The battery of a driverless carrier comes out through an opening in its right side. Design the leaf that closes it. Datum: x forward from the opening's rear edge, heights from the floor; the body's outer face is the reference for depth.

- Opening: 601.5 long. The lower edge rises from 358.4 to 369, the upper edge falls from 865.6 to 844.6.
- The leaf lies flush with the body and needs an even gap for paint and hinge play.
- Hinge axis: x = 15, 10 inside the outer face. Steel lugs are welded to the leaf's back near heights 380 and 830.
- Two quarter-turn locks, 22.3 holes, at x = 548, heights 454 and 760. They pull the leaf onto foam.
- A door stop stands behind the front edge from x = 591, between heights 380 and 832.
- Knocks from cages; damp air.
- 45 a year, one per vehicle.

I keep 3.5 mm of gap all round, which makes the leaf 594.5 long, 500 high at the hinge and 469 at the lock side, with the same tapering edges as the opening.

A flat 3 mm sheet of that length would bow between hinges and locks, and a knock would leave it bent. So the two long edges are folded inward as 18 mm lips. The short edges stay flat: the front one must lie against the foam on the door stop, and the rear one must swing past the hinge. The lips run just below and above the stop, which ends at 380 and 832, so they do not meet it.

Mild steel suits this, since the hinge lugs are welded to the back and the whole leaf is then powder coated. The laser cuts the outline and both 22.3 mm lock holes in one go, and two bends on the press brake finish it. No tool has to be made for it.

The part in CadQuery (millimetres):

```python
"""Right door. The opening's rear edge, the brief's x = 0, lies at x = 127 here; the body's outer face is y = -325, and z = 0 is the floor."""

from math import cos, radians, sqrt, tan
import cadquery as cq

T3 = 3.04
PANEL_HOLE = 22.3  # IEC 60947-5-1 operators and quarter-turn locks

HALF = 325
SEAM_FALL = 2
DOOR_X = 130.5
DOOR_END = 725
DOOR_Z = 362
DOOR_TOP = 862
DOOR_RISE = 1
DOOR_LIP = 18
LOCK_X = 675
LOCK_Z = (454, 760)
BEND = 2 * T3  # outer bend radius


def door_top(x):
    return DOOR_TOP - (x - DOOR_X) * tan(radians(SEAM_FALL))


def door_foot(x):
    return DOOR_Z + (x - DOOR_X) * tan(radians(DOOR_RISE))


def leaf():
    """Flat outer sheet between the two bends, with the lock holes."""
    top = BEND / cos(radians(SEAM_FALL))
    foot = BEND / cos(radians(DOOR_RISE))
    return (
        cq.Workplane("XZ", origin=(0, -HALF, 0))
        .polyline([
            (DOOR_X, door_foot(DOOR_X) + foot),
            (DOOR_END, door_foot(DOOR_END) + foot),
            (DOOR_END, door_top(DOOR_END) - top),
            (DOOR_X, door_top(DOOR_X) - top),
        ])
        .close()
        .pushPoints([(LOCK_X, z) for z in LOCK_Z])
        .circle(PANEL_HOLE / 2)
        .extrude(-T3)
    )


def lip(edge, slope, inward):
    """Bend and flange along a sloping edge; inward is +1 at the foot and -1 at the top."""
    start = cq.Vector(DOOR_X, -HALF, edge(DOOR_X))
    way = cq.Vector(DOOR_END, -HALF, edge(DOOR_END)) - start
    length = way.Length
    section = cq.Workplane(cq.Plane(origin=start, xDir=(0, 1, 0), normal=way))

    flange = (
        section
        .polyline([
            (BEND, 0),
            (DOOR_LIP, 0),
            (DOOR_LIP, inward * T3),
            (BEND, inward * T3),
        ])
        .close()
        .extrude(length)
    )

    # the bend runs only where the leaf and the flange overlap
    setback = BEND * tan(radians(slope))
    outer = BEND - BEND / sqrt(2)
    inner = BEND - (BEND - T3) / sqrt(2)
    bend = (
        section.workplane(offset=setback)
        .moveTo(0, inward * BEND)
        .threePointArc((outer, inward * outer), (BEND, 0))
        .lineTo(BEND, inward * T3)
        .threePointArc((inner, inward * inner), (T3, inward * BEND))
        .close()
        .extrude(length - setback)
    )
    return flange.union(bend)


result = (
    leaf()
    .union(lip(door_top, SEAM_FALL, -1))
    .union(lip(door_foot, DOOR_RISE, 1))
)
```
